A stack of these sheets, 141 mm long, forms the magnetic core round a stepper motor's rotor, which is 74.75 mm across, has 50 teeth and needs a 0.125 mm gap; it carries flux at up to 500 Hz and 32 N m in all. From the motor's axis, the stack is held tight in a 122 mm H6 steel bore, four 5 mm tie screws pass at 56 mm radius on the diagonals, insulators plug in with 3.85 mm pegs at the same radius at 0, 90 and 180 degrees, and a 2 mm pin reaches in to 57.9 mm radius at 270 degrees. Eight coils of 28 turns, in 1.48 mm wire, are laid from the bore with a 3.2 mm needle, and 423,000 sheets are needed a year.

At 500 Hz the sheet has to be thin, and at 423,000 a year a progressive die is the obvious tool. I use 0.5 mm M400-50A.

Eight poles stand 45 degrees apart, or 6.25 rotor pitches, so neighbouring poles are a quarter pitch out of step. Each has six teeth about 2 mm wide with 2.7 mm gaps. Six teeth make 12 mm, so the stem is 12 mm wide and carries what they pass. The yoke behind the slots is 7 mm. One phase's flux divides there, half a stem's each way, but with both phases on the yoke carries 0.71 of a stem's peak flux. At full torque a phase links about 0.21 Wb in its 112 turns, which makes 1.3 T in the yoke, and the steel still carries that well.

Slot mouths are 4 mm, to pass the needle. The outside is 122.08 mm, and its band of -0.04 to +0.07 mm keeps it 0.015 to 0.15 mm tight in the bore. Screw and peg holes lie behind the poles, where the steel is widest. Eight 2.5 mm interlocks press each sheet into the last, so a solid core leaves the die. If every sheet had pegs, each core would cling to the one before, so the die pierces the interlocks right through in the first of every 282 sheets. The program builds that sheet too, and its result is one of the other 281. The 75 mm bore is ground through the finished stack, because stacked edges alone can't hold a gap this small. A sheet punched at 75 mm would leave nothing to grind, and the gap would come out wider than 0.125 mm, so the die punches the bore at 74.7 mm, which leaves 0.15 mm a side.

The part in CadQuery (millimetres):

```python
"""Stator lamination."""

import math
import cadquery as cq

body_d = 128
sheet_t = 0.5
core_d, bore_d = 122, 75  # the bore is ground through the housed, varnished core
grind_stock = 0.15  # a side: the die punches the bore at 74.7
shrink_fit = 0.08  # 0.015 to 0.15, with the sheet's outside held to -0.04 and +0.07 and the steel bore to H6
poles, pole_teeth, rotor_teeth = 8, 6, 50
pole_angle = 360 / poles
tooth_angle = 360 / rotor_teeth
gap_w, gap_depth = 2.7, 1.9  # between two teeth, on stator and rotor
stem_w = 12
mouth_w = 4
shoe_back, yoke_in = 41, 54  # from the axis, along a slot
slot_floor = 51.5
slot_fillet = 0.8
tie_r = 56
tie_hole = 5.5
tie_angle = 45
peg_d = 4
peg_angles = (0, 90, 180)  # three, so that the insulators go on one way only
lock_d, lock_h, lock_fit = 2.5, 0.3, 0.02  # interlocks: the die presses each sheet's pegs into the pits of the last, and delivers solid packs
stator_lock_r = 58
clock_d, clock_len, clock_angle = 2, 6, -90
clock_tip = body_d / 2 - 0.1 - clock_len  # from the axis
clock_w = clock_d + 0.1


def polar(r, angle):
    return r * math.cos(math.radians(angle)), r * math.sin(math.radians(angle))


def slot_corners():
    """One side of a winding slot that lies along x: behind the shoe, at the stem's root, and at the yoke."""
    cos, sin = polar(1, pole_angle / 2)
    return [(shoe_back, (shoe_back * sin - stem_w / 2) / cos),
            (slot_floor * cos + stem_w / 2 * sin, slot_floor * sin - stem_w / 2 * cos),
            (yoke_in, (slot_floor - yoke_in * cos) / sin)]


def both_sides(points):
    return [*points, *[(x, -y) for x, y in reversed(points)]]


def winding_slot():
    mouth = cq.Workplane("XY").box(shoe_back + 1, mouth_w, sheet_t, centered=(False, True, False))
    return (
        cq.Workplane("XY")
        .polyline(both_sides(slot_corners())).close()
        .extrude(sheet_t)
        .edges("|Z").fillet(slot_fillet)
        .union(mouth)
    )


stator_locks = [polar(stator_lock_r, (k + 0.5) * pole_angle) for k in range(poles)]

slot = winding_slot()
pole_gaps = (
    cq.Workplane("XY")
    .polarArray(bore_d / 2 + gap_depth - gap_w, -(pole_teeth - 2) / 2 * tooth_angle, tooth_angle, pole_teeth - 1, fill=False)
    .slot2D(2 * gap_w, gap_w)
    .extrude(sheet_t)
)

blank = (
    cq.Workplane("XY")
    .circle((core_d + shrink_fit) / 2)
    .circle(bore_d / 2 - grind_stock)
    .extrude(sheet_t)
)
for p in range(poles):
    blank = blank.cut(slot.rotate((0, 0, 0), (0, 0, 1), (p + 0.5) * pole_angle))
    blank = blank.cut(pole_gaps.rotate((0, 0, 0), (0, 0, 1), p * pole_angle))

blank = blank.polarArray(tie_r, tie_angle, 360, 4).circle(tie_hole / 2).cutBlind(sheet_t)
# pilots of the die, and the insulators' pegs
blank = blank.pushPoints([polar(tie_r, a) for a in peg_angles]).circle(peg_d / 2).cutBlind(sheet_t)

# the notch that takes a clocking pin, open to the rim
clock_notch = (
    cq.Workplane("XY")
    .pushPoints([polar(clock_tip + clock_len / 2, clock_angle)])
    .slot2D(clock_len + clock_w, clock_w, clock_angle)
    .extrude(sheet_t)
)
blank = blank.cut(clock_notch)

lock_pegs = (
    cq.Workplane("XY", origin=(0, 0, sheet_t))
    .pushPoints(stator_locks)
    .circle(lock_d / 2)
    .extrude(lock_h)
)
lock_pits = (
    cq.Workplane("XY")
    .pushPoints(stator_locks)
    .circle((lock_d - lock_fit) / 2)
    .extrude(lock_h)
)
lamination = blank.union(lock_pegs).cut(lock_pits)

result = lamination
```
